When the screws of a robot's front service hatch are out, the hatch must not slide off. Design the catch for it.

- The hatch is a flat steel lid, 1.9 mm thick and 6.6 kg. It lies on a hood that slopes at 20.6°, and the robot may stand nose down on a 30° hill.
- Sizes up the slope count from the hood's lower edge. The opening under the hatch starts at 62 mm and is 400 mm wide there, widening upward.
- The hood round the opening is 1.9 mm sheet.
- The hood's front wall, also 1.9 mm, stands upright under the opening's lower edge. Its top reaches 1.8 mm into the opening, to 63.8 mm up the slope.
- The hatch must still lift straight off, with no catch to release.
- Nothing may show on the outside.
- 30 a year.

The pull is small: 6.6 × 9.81 × sin 50.6° = 50 N. A plain bar under the hatch, hooked behind the opening's lower edge, holds it without a moving part.

The bar is 6.35 mm S235, laser cut and welded to the hatch's underside. It hangs through the 1.9 mm hood and 4.4 mm beyond, so a shake doesn't lift it over the edge.

It lies from 67 to 82 mm up the slope. That is 5 mm from the opening's edge, but the bar meets the top of the front wall first. The gap there is 67 − 63.8 = 3.2 mm, enough to drop the hatch in place easily, and the hatch slips only that far before it catches. A bar 3 mm from the opening's edge would have only 1.2 mm to the wall. This is too little for the errors of a welded hood: a bar that lands on the wall keeps the hatch off its screw holes. The 15 mm depth gives the weld a footing.

At 360 mm it ends 20 mm inside each corner of the opening. The long contact keeps the hatch from turning as it rests there. Corners are rounded to 3 mm.

CAD program (FreeCAD, mm):

```python
"""Hatch cleat. Catches on the hatchway's lower edge, so that the hatch stays put without its screws."""

import FreeCAD as App
import Part
from FreeCAD import Vector

T6 = 6.35

HATCH_OPENING = [(200, 62), (310, 130), (345, 130), (182, 672)]

(half, edge), *_ = HATCH_OPENING
cleat = Part.makeBox(2 * (half - 20), 15, T6, Vector(-(half - 20), edge + 5, -T6))  # the hood's front wall reaches 1.8 past the edge
cleat = cleat.makeFillet(3, [e for e in cleat.Edges if e.BoundBox.ZLength > T6 / 2])

result = cleat
Part.show(result)
```
